Close off the sloping front of a machine column's foot, so that dust and feet stay out. Two upright gussets, each 15 mm thick, have their outer faces 600 mm apart. Their front edges lean back by 11° and are 765.4 mm long from the foot plate to a knee, where another cover begins 1 mm above. Each edge has M6 threads on its middle, 50, 350 and 650 mm up the slope. The cover must come off for access, and may be pushed by a knee with 200 N. 20 a year.

This is a flat cover, so it needs no bend: 3 mm S355 sheet, laser-cut and painted.

It is 600 mm wide, flush with the gussets' outer faces. Between the gussets it starts 1 mm up the slope from the foot plate, and in front of them 12 mm up, to clear the welds at their toes. It ends 1 mm below the knee, which leaves a 2 mm joint to the cover above.

A straight lower edge, 12 mm up all the way, would keep feet out but leave a slit 570 mm long that lets dust in. So the sheet reaches down between the gussets, and slants at 45° past their welds. The 1 mm slit that remains, and the small gaps beside the welds, still let fine dust in. Once the cover is on, a bead of sealant must be run along its lower edge. The 2 mm joint at the knee is open to dust too. Once both covers are on, aluminium tape, 50 mm wide and 600 mm long, must be stuck over it from outside. Sealant and tape must be renewed whenever a cover that they touch has been off. The model still lacks both.

Six 6.6 mm holes follow the gussets' threads, 585 mm apart. They lie 7.5 mm from the side edges, which is enough for a cover that carries only itself. A push of 200 N in the middle bends the sheet by 2 to 3 mm.

At about 10.8 kg one fitter can lift it off. The foot plate's screw heads stand 17 mm in front of the lower edge and 23 mm high, so he draws the cover 10 mm forward, lifts it 25 mm, and takes it away over them. He handles it by its edges, so these are broken by 0.4 mm and the corners rounded to 3 mm.

The part in FreeCAD (millimetres):

```python
"""Skirt sheet."""

import math
import FreeCAD as App
import Part
from FreeCAD import Vector

SIDES = (-1, 1)
M6_CLEAR = 6.6
BREAK = 0.4  # on the plates' cut edges that a hand meets
PLATE = 24.5
RAIL_Z = 360
COVER_T = 3
TRACK_RAIL_TOP = 70
LIFT_RAIL_TOP = 55
DECK_Z = RAIL_Z + TRACK_RAIL_TOP
FRAME = (80, 120, 8, 12)
FRAME_Z = DECK_Z + PLATE
TABLE_Z = FRAME_Z + FRAME[1]
FOOT_Z = TABLE_Z + PLATE
COLUMN_Z = FOOT_Z + PLATE
FACE_Y = 59
FACE_HALF = 300
BAR_T = 49.5
LIFT_RAIL_Y = FACE_Y - BAR_T
SADDLE_Y = LIFT_RAIL_Y - LIFT_RAIL_TOP
FRONT_Y = SADDLE_Y - PLATE
GUSSET_T, KNEE_Z, TOE_Y = 15, 1375, -215
SKIRT_LENGTH = math.hypot(KNEE_Z - COLUMN_Z, FRONT_Y - TOE_Y)
SHEET_SCREWS = (50, 350, 650)  # up the slope from the foot plate, where y is 0; the sheet's lower edge lies at 1
WELD_ROOM = 12  # up from the foot plate and in from each gusset, for the welds at the gussets' toes


def dressed(outline, thick, corner):
    """A plate whose outline is broken on both faces."""
    points = [Vector(x, y, 0) for x, y in outline]
    plate = Part.Face(Part.makePolygon(points + points[:1])).extrude(Vector(0, 0, thick))
    upright = [e for e in plate.Edges if abs(e.CenterOfMass.z - thick / 2) < 0.01]
    plate = plate.makeFillet(corner, upright)
    rims = [e for e in plate.Edges if abs(e.CenterOfMass.z - thick / 2) > 0.01]
    return plate.makeChamfer(BREAK, rims)


SHEET_HOLES = [(s * (FACE_HALF - GUSSET_T / 2), v) for s in SIDES for v in SHEET_SCREWS]

# Between the gussets the sheet reaches down to the foot plate, and slants past their welds
inner = FACE_HALF - GUSSET_T
half = [(inner - WELD_ROOM + 1, 1), (inner, WELD_ROOM), (FACE_HALF, WELD_ROOM), (FACE_HALF, SKIRT_LENGTH - 1)]

sheet = dressed(half + [(-x, y) for x, y in half[::-1]], COVER_T, 3)
holes = [Part.makeCylinder(M6_CLEAR / 2, COVER_T + 2, Vector(x, y, -1)) for x, y in SHEET_HOLES]
sheet = sheet.cut(holes)

result = sheet
Part.show(result)
```
